- Pressure housing round a geared motor; one serves a camera's tilt drive and one a gripper, so both must fit.
- Datum: front end face; distances run back.
- Front: a nosepiece screws in, with an O-ring land 53.94 across and 8 long, then an M52 × 1.5 thread that ends at 18. Behind it is a 49 mm body to 35, and a 49 mm motor plate to 39.
- Motors are 36 mm across, and 32 over their last 14 mm; the longer ends at 149.5.
- Rear: a cap is pushed in 18 mm, with a 36 mm recess 10 deep in its nose. Its O-ring part is 52.94 across, its outer 9.5 mm is 54.9, and three radial M3 screws hold it 5 mm from the end. It carries a zinc anode, which has to protect the tube and the nosepiece too.
- Outside, 20 mm wide straps of 60 mm bore grip it.
- 300 m of sea water, 3.0 MPa. 80 a year.

The straps give the outside, 60 mm, and the motor plate asks for a 50 mm bore. That leaves a 5 mm wall with 3.0 × 60 / 10 = 18 MPa in it, low for 6061. The thinnest sealed place is the front O-ring seat, 54 mm, where 3 mm remains and the stress is 30 MPa.

Length follows the longer motor. At 166 mm the cap's nose reaches to 148, and the motor's last 1.5 mm stands in its recess, with 8.5 mm left for leads.

The front has the seal bore, an M52 thread and a relief for the tool. At the rear a 55 mm land takes the screws and a taper leads into the 53 mm seal bore, so the O-ring never rubs over the screw holes, and those lie on its wet side. The tube is turned from each end and hard anodised, with the M52 thread and the three countersinks masked, so that bare metal joins it to the nosepiece and, through the screws, to the cap's anode.

The model, in build123d:

```python
"""Actuator tube."""

import math
from typing import NamedTuple
from build123d import *

PITCH = {3: 0.5, 4: 0.7, 5: 0.8, 6: 1, 8: 1.25, 10: 1.5, 12: 1.75}  # ISO coarse threads
CLEAR = {3: 3.4, 4: 4.5, 5: 5.5, 6: 6.6, 8: 9}
SINK = 2.24  # head of an ISO 10642 screw, in diameters


class Drilled(NamedTuple):
    """A hole from its mouth. With a tapped depth, d is the thread's diameter."""
    at: tuple
    along: tuple
    d: float
    depth: float
    tapped: float = 0
    pitch: float = 0
    sink: float = 0
    reamed: bool = False


class Turned(NamedTuple):
    """A round piece along z. Corners are (diameter, z) or (diameter, z, chamfer), from low z to high; grooves are
    (root diameter, from, to); threads are (male, diameter, pitch, from, to)."""
    outside: list
    inside: list = []
    grooves: list = []
    recesses: list = []
    threads: list = []


def circle_of(diameter, count, start=0):
    turns = [math.radians(start + k * 360 / count) for k in range(count)]
    return [(diameter / 2 * math.cos(t), diameter / 2 * math.sin(t)) for t in turns]


SEAL_LAND = 8
THREAD_END = 19
MOUTH = 22
SPIGOT = 18
FINE = 1.5
SCREW_LAND = 10
LAND_STEP = 2
LEAD_IN = 2.5


def mouth(seal, thread, face, way):
    """A housing's mouth at z = face, opening toward way: seal bore, then thread. Corners, relief and thread."""
    corners = [(seal, face, 0.8), (seal, face - way * SEAL_LAND), (thread, face - way * SEAL_LAND), (thread, face - way * MOUTH)]
    relief = (thread + 0.4, *sorted((face - way * THREAD_END, face - way * MOUTH)))
    return corners[::-way], relief, (False, thread, FINE, face - way * SEAL_LAND, face - way * THREAD_END)


def socket(seal, face, way):
    """A housing's tail at z = face: a land for the cap's screws, which the O-ring clears by 0.5 a side, then a lead-in and the seal bore."""
    land = seal + LAND_STEP
    return [(land, face, 0.5), (land, face - way * SCREW_LAND), (seal, face - way * (SCREW_LAND + LEAD_IN)), (seal, face - way * (SPIGOT + 1))][::-way]


def radial(diameter, z):
    """Where a tail cap's three screws enter, and their way."""
    return [(Vector(x, y, z), -Vector(x, y).normalized()) for x, y in circle_of(diameter, 3)]


def socket_holes(outer, seal, face, way):
    return [Drilled(*hole, CLEAR[3], (outer - seal) / 2, sink=3 * SINK) for hole in radial(outer, face - way * SCREW_LAND / 2)]


DUCT_HALF = 40
NOSE_Z = DUCT_HALF
CAN_SEAL = 46
CAN_THREAD = 42
front, front_relief, front_thread = mouth(CAN_SEAL, CAN_THREAD, NOSE_Z, -1)
TUBE_D, TUBE_BORE, TUBE_SEAL, TAIL_SEAL, TUBE_THREAD, TUBE_L = 60, 50, 54, 53, 52, 166
front, front_relief, front_thread = mouth(TUBE_SEAL, TUBE_THREAD, 0, 1)
ACTUATOR_TUBE = Turned([(TUBE_D, -TUBE_L, 0.3), (TUBE_D, 0, 0.3)], socket(TAIL_SEAL, -TUBE_L, -1) + [(TUBE_BORE, SPIGOT + 1 - TUBE_L, 0.5), (TUBE_BORE, -MOUTH)] + front,
                       [], [front_relief], [front_thread])
TUBE_HOLES = socket_holes(TUBE_D, TAIL_SEAL, -TUBE_L, -1)


def half_section(piece):
    """A turned piece's outer and inner contour as (diameter, z), with their chamfers."""
    outside, inside = list(piece.outside), list(piece.inside)
    if not inside or inside[0][1] > outside[0][1]:
        inside.insert(0, (0, outside[0][1]))
    if inside[-1][1] < outside[-1][1]:
        inside.append((0, outside[-1][1]))
    ring, cut = outside + inside[::-1], []
    for k, (d, z, *edge) in enumerate(ring):
        here = Vector(d / 2, z)
        near = [Vector(c[0] / 2, c[1]) for c in (ring[k - 1], ring[(k + 1) % len(ring)])] if edge else []
        points = [here + (n - here).normalized() * edge[0] for n in near] or [here]
        cut.append([(round(2 * p.X, 4), round(p.Y, 4)) for p in points])
    return sum(cut[:len(outside)], []), sum(cut[len(outside):], [])[::-1]


def profile(piece):
    """The sketch that a turned piece is revolved from."""
    outside, inside = half_section(piece)
    with BuildSketch(Plane.XZ) as shape:
        Polygon(*[(d / 2, z) for d, z in outside + inside[::-1]], align=None)
        for root, z0, z1 in piece.grooves:
            with Locations((root / 2, z0)):
                Rectangle(10, z1 - z0, align=Align.MIN, mode=Mode.SUBTRACT)
        for root, z0, z1 in piece.recesses:
            with Locations((0, z0)):
                Rectangle(root / 2, z1 - z0, align=Align.MIN, mode=Mode.SUBTRACT)
    return shape.sketch


def cutters(holes):
    """The room that drills, taps and countersinks leave."""
    out = []
    for hole in holes:
        start = Plane(Vector(hole.at), z_dir=Vector(hole.along))
        core = hole.d - (hole.pitch or PITCH[hole.d]) if hole.tapped else hole.d
        if hole.depth > hole.tapped:
            out.append(Solid.make_cylinder(core / 2, hole.depth, start))
        if hole.tapped:
            out.append(Solid.make_cylinder(hole.d / 2, hole.tapped, start))
        if hole.sink:
            out.append(Solid.make_cone(hole.sink / 2, core / 2 - 0.1, (hole.sink - core) / 2 + 0.1, start))
    return out


piece = ACTUATOR_TUBE
holes = TUBE_HOLES

with BuildPart() as part:
    revolve(profile(piece), Axis.Z)
    for cutter in cutters(holes):
        add(cutter, mode=Mode.SUBTRACT)

result = part.part
```
